A servo and its reducer stand on a horizontal floor plate that is screwed to the foot of an upright back plate. Both plates are 15 mm thick and level with each other at the bottom. Belt pull and weight try to fold that corner open with up to 110 N m, rising and falling with every move of the drive. We want a rib in the corner on one side; a stiffener on the other side takes half.

From the inside corner: the back plate rises 85 mm and has 5.5 mm holes at 12 and 52 mm. The floor has 5.5 mm holes 28 and 48 mm out, and its side edge is straight for only 60 mm before it curves away. Sideways from the motor's axis, the reducer reaches 57.5 mm and the floor's edge is at 68; the holes are at 63. The motor's flange overhangs from 98 mm up. 60 a year.

Between reducer and floor edge there are 10.5 mm, so the rib is 10 thick. It stops 60 mm out, where the floor's edge begins to curve, and rises 65 mm up the back, well under the motor's flange. From a 20 mm wide top it slopes down to 20 mm at the front, because the moment fades toward there.

The screws come through the two plates into M5 threads in the rib's edges, two in each. Half the moment is 55 N m. With the plate's lower edge as pivot, about 67 mm below the upper screw, that screw sees 55 / 0.067 = 0.8 kN, far below what an M5 is tightened to.

It is milled from 6061 and tapped in a jig. Screwed rather than welded, the corner stays true and can be taken apart.

CAD program (FreeCAD, mm):

```python
"""Mount rib."""

import FreeCAD as App
import Part
from FreeCAD import Vector

X, Y, Z = Vector(1, 0, 0), Vector(0, 1, 0), Vector(0, 0, 1)
PITCH = {3: 0.5, 4: 0.7, 5: 0.8, 6: 1, 8: 1.25, 10: 1.5, 12: 1.75, 14: 1.5, 16: 2}
CORE = {3: 2.5, 4: 3.3, 5: 4.2, 6: 5, 8: 6.8, 10: 8.5, 12: 10.2, 14: 12.5, 16: 14}
MOUNT_W = 136
MOUNT_L = 128
MOUNT_CHEEK_T, MOUNT_CHEEK_H, MOUNT_RIB_L = 10, 65, MOUNT_L - MOUNT_W / 2
CHEEK_BACK_SCREWS = (12, 52)
CHEEK_FLOOR_SCREWS = ((28, 48), (35, 105))


def holes(shape, points, out, d, depth):
    """Holes into the face that looks toward out."""
    return shape.cut([Part.makeCylinder(d / 2, depth, Vector(*p), -out) for p in points])


def tapped(shape, points, out, m, depth):
    """Blind threads, drilled three pitches deeper."""
    shape = holes(shape, points, out, m, depth)
    return holes(shape, points, out, CORE[m], depth + 3 * PITCH[m])


front = [(-20, MOUNT_CHEEK_H), (-MOUNT_RIB_L, 20), (-MOUNT_RIB_L, 0)]
floor_screws = CHEEK_FLOOR_SCREWS[0]

corners = [(0, 0), (0, MOUNT_CHEEK_H), *front]
outline = Part.makePolygon([Vector(-MOUNT_CHEEK_T / 2, y, z) for y, z in corners + corners[:1]])
rib = Part.Face(outline).extrude(X * MOUNT_CHEEK_T)
rib = tapped(rib, [(0, 0, z) for z in CHEEK_BACK_SCREWS], Y, 5, 13)
rib = tapped(rib, [(0, -y, 0) for y in floor_screws], -Z, 5, 13)

result = rib
Part.show(result)
```
